- Outer wall of the pan that carries rejected caps back to a feeder bowl. Caps are 20 mm across and 13 high.
- Datum: the bowl's axis, heights above the bench, angles anticlockwise from above.
- Floor edge: on the arc through radius 266 at 274.5°, 265 at 235° and 277 at 189°, but 2.9 mm farther out in the opening beside the tray, where it runs almost to the gate. The floor is 2 mm thick, with its underside at about 280.5, 280.4 and 278.5 there.
- At 274.5° it meets a higher wall, 3 mm thick, with its inner face at radius 266.
- At 189° stands the end of a tray. Next to it the pan must open down to its floor, at least 50 mm wide, for emptying.
- A removable gate, 1.5 mm thick, covers that opening from outside, from 189.5° to 211°. Two M3 screws hold it, at 206.5° and 203.5°, height 297.
- Shakes at 88 Hz with up to 90 m/s². 200 a year.

Emptying decides where this wall ends. I stop it at 200.5°, which leaves about 55 mm open to the tray, with no sill to hold caps back. The last 50 mm of wall lie behind the gate and take its screws.

It is one strip of 304 stainless, laser cut and rolled to a single arc through the three floor points. The lower edge reaches down to the floor's underside, so the floor butts against the wall and is welded there. Above the floor it stands 23.5 mm at the head and nearly 29 in the middle, more than a cap on edge.

I choose 3 mm sheet, flush with the neighbouring wall. It also gives the gate's M3 screws six turns of thread, tapped straight into the wall.

The model, in FreeCAD:

```python
"""Low pan wall."""

import math
import FreeCAD as App
import Part
from FreeCAD import Vector

PLATE_TOP = 252
CLAMP_STEP = 6
BOWL_R = 195
WALL_T = 3
WALL_Z, RIM_Z = PLATE_TOP - CLAMP_STEP, 376
RETURN_ANGLES = (109, 163)
PAN_R = 266
PAN_STEP_ANGLE = 274.5
LOWER_PAN_Z = (280.5, 278.5, 275)
TRAY_ANGLE = 189
LOW_WALL, LOW_WALL_TOP = ((PAN_R, PAN_STEP_ANGLE), (265, 235), (277, TRAY_ANGLE)), (306, 311, 303)
GATE_SCREWS = ((206.5, 297), (203.5, 297))
GATE_JAMB = 200.5  # the wall is open from here to the tray, right down to the floor


def sin(angle):
    return math.sin(math.radians(angle))


def cos(angle):
    return math.cos(math.radians(angle))


def polar(radius, angle, z=0):
    return Vector(radius * cos(angle), radius * sin(angle), z)


def plane_through(*places):
    """The plane through three places, facing up."""
    a, b, c = (polar(*place) for place in places)
    normal = (b - a).cross(c - a)
    return App.Placement(a, App.Rotation(Vector(0, 0, 1), normal if normal.z > 0 else normal * -1))


def circle_through(places):
    circle = Part.Circle(*[polar(*place) for place in places])
    return circle.Center, circle.Radius


def reach(places, angle):
    """How far from the axis the arc through three places lies at this angle."""
    centre, radius = circle_through(places)
    along = centre.dot(polar(1, angle))
    return along + math.sqrt(radius ** 2 - centre.Length ** 2 + along ** 2)


def part_arc(places, start, end):
    """Three places from start to end on the arc through three others."""
    return [(reach(places, angle), angle) for angle in (start, (start + end) / 2, end)]


def rolled(places, thickness):
    """The plan of a rolled strip whose inner face runs through three places."""
    centre, radius = circle_through(places)
    inner = [polar(*place) for place in places]
    outer = [centre + (p - centre) * (1 + thickness / radius) for p in reversed(inner)]
    return Part.Face(Part.Wire([
        Part.Arc(*inner).toShape(),
        Part.LineSegment(inner[-1], outer[0]).toShape(),
        Part.Arc(*outer).toShape(),
        Part.LineSegment(outer[-1], inner[0]).toShape(),
    ]))


def stand(plan, low, high):
    """Extrudes a plan between two heights."""
    return plan.translated(Vector(0, 0, low)).extrude(Vector(0, 0, high - low))


def half_space(plane, low, high):
    """A large block between two heights over a plane."""
    size = 1200
    block = Part.makeBox(size, size, high - low, Vector(-size / 2, -size / 2, low))
    return block.transformed(plane.toMatrix())


def drill(places, angle, z, diameter, depth=4 * WALL_T):
    """A through hole in the wall through three places, square to its face."""
    centre, radius = circle_through(places)
    way = polar(reach(places, angle), angle) - centre
    way.normalize()
    start = centre + way * (radius - depth / 2) + Vector(0, 0, z)
    return Part.makeCylinder(diameter / 2, depth, start, way)


PAN_TIP = (BOWL_R, RETURN_ANGLES[0] + 0.4)
LOWER_PAN = plane_through(*[(*place, z) for place, z in zip((LOW_WALL[0], LOW_WALL[-1], PAN_TIP), LOWER_PAN_Z)])
WALL_TOP = plane_through(*[(*place, z) for place, z in zip(LOW_WALL, LOW_WALL_TOP)])

wall = stand(rolled(part_arc(LOW_WALL, PAN_STEP_ANGLE, GATE_JAMB), WALL_T), WALL_Z, RIM_Z)
wall = wall.common(half_space(LOWER_PAN, 0, 200))
wall = wall.common(half_space(WALL_TOP, -200, 0))
wall = wall.cut([drill(LOW_WALL, angle, z, 3) for angle, z in GATE_SCREWS])

result = wall
Part.show(result)
```
